A small robot arm has to stand on a cart whose top has four M8 threads on a 140 mm square, and this part joins the two. Measured from the square's centre, the robot's round foot is 128 mm across and is held by four M6 screws on a 110 mm circle, on the square's diagonals, which reach 11 mm below the foot; two 5 x 16 mm dowels at 0° and 180° on the same circle stand 5 mm up into it, and an O-ring of 93 mm bore and 2 mm cord seals under it. An emergency stop puts 94 N·m on the joint, tilting or twisting; the base may cover 200 x 200 mm, no screw head may stand above the top beside the foot, hands touch the edges, and 3,000 are needed a year.

The part has to turn one bolt pattern into another and give the O-ring a flat face, so a plain plate does it. I mill it from aluminium 6061-T6 and anodise it.

The thickness is 14 mm. An M8 cap head is 8 mm high and sinks into an 8.5 mm counterbore, which leaves 5.5 mm under it. The M6 screws get their 11 mm of thread, and the dowels sit 11 mm deep in through holes.

A side of 170 mm puts the M8 holes 15 mm from the edge, with 7.5 mm of metal beside each 15 mm counterbore. Tilted by 94 N·m, each of the two pulling screws carries only about 94 / 0.14 / 2 = 340 N.

The upper rim has a 1 mm chamfer. The lower rim and the counterbores are broken by 0.4 mm for the hands.

The model, in build123d:

```python
"""Adapter plate."""

import math
from build123d import *

EDGE_BREAK = 0.4  # on cut edges that a hand meets
CLEARANCE = {2.5: 2.9, 3: 3.4, 4: 4.5, 5: 5.5, 6: 6.6, 8: 9.0}
PLATE_SIDE, PLATE, PLATE_BOLTS, PLATE_CORNER = 170, 14, 140, 4
PLATE_COUNTERBORE = (15, 8.5)
FOOT_PCD = 110
FOOT_PIN = 5
FLIP = Rot(180, 0, 0)


def polar(radius, angle):
    return radius * math.cos(math.radians(angle)), radius * math.sin(math.radians(angle))


def bolt_circle(pcd, count):
    """Evenly spaced places, the first half a step from +x."""
    return [polar(pcd / 2, (k + 0.5) * 360 / count) for k in range(count)]


def at_height(points, z, down=False):
    return [Pos(x, y, z) * (FLIP if down else Pos()) for x, y in points]


FOOT_BOLTS = bolt_circle(FOOT_PCD, 4)
FOOT_PINS = [(FOOT_PCD / 2, 0), (-FOOT_PCD / 2, 0)]
CART_BOLTS = bolt_circle(PLATE_BOLTS * math.sqrt(2), 4)

with BuildPart() as plate:
    with BuildSketch():
        RectangleRounded(PLATE_SIDE, PLATE_SIDE, PLATE_CORNER)
    extrude(amount=PLATE)
    chamfer(plate.edges().group_by(Axis.Z)[-1], 1)
    chamfer(plate.edges().group_by(Axis.Z)[0], EDGE_BREAK)
    with Locations(at_height(CART_BOLTS, PLATE)):
        CounterBoreHole(CLEARANCE[8] / 2, PLATE_COUNTERBORE[0] / 2, PLATE_COUNTERBORE[1])
    chamfer([rim.edge() for rim in plate.faces().sort_by(Axis.Z)[-1].inner_wires()], EDGE_BREAK)
    with Locations(FOOT_BOLTS):
        Hole(6 / 2)
    with Locations(FOOT_PINS):
        Hole(FOOT_PIN / 2)

result = plate.part
```
